- Carries the filter cloth between the dirt tray and the pump of a pool robot. Owners lift it out and rinse it.
- Datum: tray rim, z = 0; x along the robot, y across, from its centre.
- Cloth: 0.4 mm thick, 364 x 220 mm, domed by 11 mm.
- The shell bears on the edge all round at z = 2.
- Room at the rim: x ±200 by y ±122; y ±125.4 within x ±109.4; y ±147.1 within x ±70.4; y ±148.3 within x ±67.5.
- The shell's sides have open slits at x = ±58.5 to ±62.5, up to z = 20. Water there must not bypass the cloth. Above them, at z = 23.1, the shell's wall steps in to y = ±146.6.
- A clogged cloth is drawn up with about 200 N. Firm undersides above: z = 22.5 at x = ±41, 27.5 at ±93, 25.2 at ±139, 29 at the centre.
- The tray's side walls, inner faces at y = ±145.3, need backing from inside when the robot is lifted.
- 20,000 a year.

I don't ask a 2 mm frame of this length to carry 200 N by itself, but let it lean on what lies above. Six cross ribs and a centre post end 0.5 mm below the firm undersides. They touch only when the cloth clogs.

The frame is PP, which bends without breaking when it is knocked out over a bin. It is moulded over the cloth, so there is no glued edge to peel. The windows fill an ellipse of 336 x 196 mm, divided by bars 6 mm wide.

The flat edge is 2 mm thick and lies between rim and shell. Suction draws it up against the shell, so I leave out a gasket. Behind the slits stand walls 2.4 mm thick at the foot that rise to z = 23, 3 mm above the slits' tops. They give the fingers something to hold. Bare walls flush with the frame's edge do not close the bypass: about 0.4 mm stays open past each end over a height of 21 mm, some 34 mm² at the four ends, and 0.1 mm under the shell's step over a length of 133 mm, some 27 mm² on the two sides. So the walls stand 0.6 mm back from the edge, which leaves 1 mm to the shell. I ask the shell's designer to fill that with soft closed-cell EPDM foam 1.5 mm thick, glued to the shell: upright from each slit out to the shell's corner, from z = 2 to 23, and across above the slits, from z = 20 to 23. Squeezed by a third, it closes the way past the ends and over the top. Until the shell has this foam the bypass stays open, by some 100 mm² in all, since the walls as drawn leave about 0.25 mm under the step. The walls' upper outer edges are rounded by 1 mm, so that they slide in behind the foam without rolling it up. The foam may drag the frame up with the shell when that is taken off; the first samples must show whether the frame then comes away easily.

Tabs reach down inside the tray's side walls with about 0.7 mm of play and back them in a lift.

The part in CadQuery (millimetres):

```python
"""Filter frame."""

import math
import cadquery as cq

WALL = 2.5
SIDE = 124.5
CHEEK_Y = 151
WELL_X = 70
WELL_Y = SIDE + 0.5
SLIT_TOP = 94
DUCT_R = 31
RIM = 74
TRAY_BOW = 500
BAY_X, BAY_Y = 66.8, 147.8
FILTER_T, MESH_T, MESH_L, MESH_W, MESH_RISE, MESH_SPAN = 2, 0.4, 364, 220, 11, (174, 103)
FILTER_NOSE, FILTER_SIDE, FILTER_CORNER, FILTER_GAP, FILTER_WING = 198.5, 121.5, 22, 0.4, 109
SHIELD_T, SHIELD_H = 2.4, SLIT_TOP - RIM + 3
SHIELD_X, SHIELD_Y = WELL_X - WALL - FILTER_GAP, CHEEK_Y - WALL - FILTER_GAP - 0.15
SHIELD_BACK, SHIELD_ROUND = 0.6, 1  # the walls stand back from the frame's edge, and slide in behind 1.5 mm foam on the shell
FILTER_BAR, FILTER_RIB_T, STOP_PLAY = 6, 1.7, 0.5
PUMP_Z = 138
CAPSULE_HALF = 64
CAPSULE_R = 39
POCKET_R = 35
CAP_POST = 28
CRADLE_X = 41
DUCT_PEGS = ((101, 36), (139, -35.5))
MOUTH_X = CAPSULE_HALF + CAP_POST
FILTER_RIBS = [(CRADLE_X, SHIELD_Y - 1, PUMP_Z - CAPSULE_R - WALL), (MOUTH_X + 1, FILTER_SIDE - 3, PUMP_Z - DUCT_R - WALL - 3), (DUCT_PEGS[1][0], FILTER_SIDE - 3, PUMP_Z + DUCT_PEGS[1][1] - 3.25)]


def slope(degrees):
    return math.tan(math.radians(degrees))


def block(length, width, z0, z1, draft, r=0):
    """A rectangular feature, with corners of radius r, that narrows by its draft on the way from z0 to z1."""
    sections = []
    for z, less in ((z0, 0), (z1, abs(z1 - z0) * slope(draft))):
        section = cq.Sketch().rect(length - 2 * less, width - 2 * less)
        if r:
            section = section.vertices().fillet(r - less).reset()
        sections.append(section.moved(cq.Location(cq.Vector(0, 0, z))))
    return cq.Workplane("XY").placeSketch(*sections).loft(ruled=True)


def tray_plan(z, height, nose, corner, side):
    """The tray's outline without its side bays, as a plate."""
    x = nose - TRAY_BOW + math.sqrt(TRAY_BOW ** 2 - side ** 2)
    return (
        cq.Workplane("XY", origin=(0, 0, z))
        .moveTo(-x, -side)
        .lineTo(x, -side)
        .threePointArc((nose, 0), (x, side))
        .lineTo(-x, side)
        .threePointArc((-nose, 0), (-x, -side))
        .close()
        .extrude(height)
        .edges("|Z")
        .fillet(corner)
    )


def vault(lift, floor):
    """The filter's shallow dome, lifted so far above the underside of the mesh, on a slab that reaches down to floor."""
    along, across = ((span ** 2 + MESH_RISE ** 2) / (2 * MESH_RISE) for span in MESH_SPAN)
    pivot = MESH_RISE - along
    half = MESH_SPAN[1] + 20
    edge = MESH_RISE - across + math.sqrt((across + lift) ** 2 - half ** 2)
    base = cq.Workplane("XY", origin=(0, 0, floor))
    dome = (
        cq.Workplane("YZ")
        .moveTo(-half, -2 * MESH_RISE)
        .lineTo(half, -2 * MESH_RISE)
        .lineTo(half, edge)
        .threePointArc((0, MESH_RISE + lift), (-half, edge))
        .close()
        .revolve(20, (0, pivot), (1, pivot))
        .rotate((0, 0, pivot), (0, 1, pivot), -10)
        .intersect(base.box(600, 400, 4 * MESH_RISE, centered=(True, True, False)))
    )
    return base.box(600, 400, lift - floor, centered=(True, True, False)).union(dome)


def filter_windows():
    bars = [(way * x, 0) for x, _, _ in FILTER_RIBS for way in (1, -1)]
    return (
        cq.Workplane("XY")
        .ellipse(MESH_SPAN[0] - 6, MESH_SPAN[1] - 5)
        .extrude(30)
        .cut(cq.Workplane("XY").rect(MESH_L, FILTER_BAR).extrude(30))
        .cut(cq.Workplane("XY").pushPoints(bars).rect(FILTER_BAR, MESH_W).extrude(30))
    )


def filter_rib(x, half, stop):
    """It stands across the frame, highest in the middle, where it stops on the pump when a clogged filter is drawn up."""
    top = stop - STOP_PLAY - RIM
    side = [(half, 1), (half - 0.2, FILTER_T + 7), (45, top)]
    return (
        cq.Workplane("YZ", origin=(x, 0, 0))
        .polyline(side + [(-y, z) for y, z in side[::-1]])
        .close()
        .extrude(FILTER_RIB_T, both=True)
        .edges("|X and (not <Z) and (not >Z)")
        .fillet(3)
        .edges("|X and >Z")
        .fillet(40)
        .intersect(block(FILTER_RIB_T, 3 * half, 0, top + 1, 0.55).translate((x, 0, 0)))
        .cut(vault(1, -3))
    )


FILTER_POST = PUMP_Z - POCKET_R - STOP_PLAY - RIM

# a wall behind the slits on each side, which is also the frame's grip
shield = (
    block(2 * SHIELD_X, 2 * (SHIELD_Y - SHIELD_BACK), FILTER_T, SHIELD_H, 1)
    .edges("|X and >Z")
    .fillet(SHIELD_ROUND)
    .cut(block(2 * (SHIELD_X - SHIELD_T), 2 * (SHIELD_Y - SHIELD_BACK - SHIELD_T), FILTER_T, SHIELD_H, -1.5))
    .cut(block(2 * WELL_X, 2 * SHIELD_Y - 24, FILTER_T, SHIELD_H, -3))
)

plan = tray_plan(-5, 30, FILTER_NOSE, FILTER_CORNER, FILTER_SIDE)
for x, y in ((FILTER_WING, WELL_Y), (WELL_X, SHIELD_Y - 1.2), (SHIELD_X, SHIELD_Y)):
    plan = plan.union(cq.Workplane("XY", origin=(0, 0, -5)).rect(2 * x, 2 * y).extrude(30))

frame = vault(FILTER_T, -2).cut(vault(0, -3)).intersect(plan).union(shield)

# room for the mesh, which is moulded in
frame = frame.cut(vault(MESH_T, -4).intersect(cq.Workplane("XY").box(MESH_L, MESH_W, 60)))
frame = frame.cut(filter_windows())

for sizes in FILTER_RIBS:
    rib = filter_rib(*sizes)
    frame = frame.union(rib).union(rib.rotate((0, 0, 0), (0, 0, 1), 180))  # front, rear

frame = frame.union(block(4, 4, MESH_RISE + 1, FILTER_POST, 1.5, 1))  # stops on the firm underside at the centre

# tabs inside the tray's wall
tab = block(2 * (BAY_X - WALL) - 1.5, 1.8, 0.5, -5, 2)
for y in (BAY_Y - WALL - 1.6, WALL + 1.6 - BAY_Y):
    frame = frame.union(tab.translate((0, y, 0)))

result = frame
```
